Six track rollers hang under each side frame, and we need the piece that each row of roller collars bolts up to. There are two rows a side, four in the chassis, 1,200 a year.

Measure lengths from the frame's end plate and widths from the belt's centre. The frame wall stands from 125 to 135 out, and its lower edge is level for 1,653 forward of the end plate. The first roller axis is at 88, the rest follow at 265. Each collar has a flat seat 142 long and takes two M16 bolts, 100 apart along the frame and 99 out from the centre. The bolts reach 17 past the seat.

At worst one roller carries a whole side of the machine, 39 kN, so 19.6 kN comes up through one collar. The bolts must come out again after years in mud.

The bolts sit 26 inboard of the wall, so this piece is a ledge that bends upward under each roller. I take S355 flat bar, 65 × 16, sawn to 1,653 so that it follows the level part of the wall.

At the worst load the moment is 19,600 × 26 = 510 N m. Over the collar's 142 length the section modulus is 142 × 16² / 6 = 6,060 mm³, which gives 84 MPa. The same 16 gives the M16 bolts a full diameter of thread, and they pass right through, so no blind hole packs with dirt.

The 65 width leaves 17 from bolt centre to the inner edge and a 12 lip outside the wall for the weld. Twelve holes follow the roller spacing. They are tapped after welding, so weld shrinkage does not distort the threads.

The part in CadQuery (millimetres):

```python
"""Roller rail. Flat bar under a wall's edge, tapped for the roller collars.

x runs forward from the end plate, y outward from the bar's middle, which lies 114.5 out from the belt's centre, and z from half the thickness.
RAIL_END, END_Y and ROLLER_FIRST count from the sprocket's axis, 297 behind the end plate's front face.
"""

import cadquery as cq

RAIL_U = 82
RAIL_W = 65
RAIL_T = 16
RAIL_END = 1950
END_Y = 277
END_T = 20
FRAME_Y = END_Y + END_T
ROLLER_COUNT, ROLLER_FIRST, ROLLER_SPACING = 6, 385, 265
ROLLER_Y = [ROLLER_FIRST + k * ROLLER_SPACING for k in range(ROLLER_COUNT)]
PIN_U = 99
COLLAR_BOLT_X = 50
COLLAR_BOLT_D = 16
RAIL_HOLES = [(y + k * COLLAR_BOLT_X - FRAME_Y, PIN_U - RAIL_U - RAIL_W / 2) for y in ROLLER_Y for k in (-1, 1)]

result = (
    cq.Workplane("XY")
    .box(RAIL_END - FRAME_Y, RAIL_W, RAIL_T, centered=(False, True, True))
    .workplane(offset=RAIL_T / 2, origin=(0, 0, 0))
    .pushPoints(RAIL_HOLES)
    .hole(COLLAR_BOLT_D)
)
```
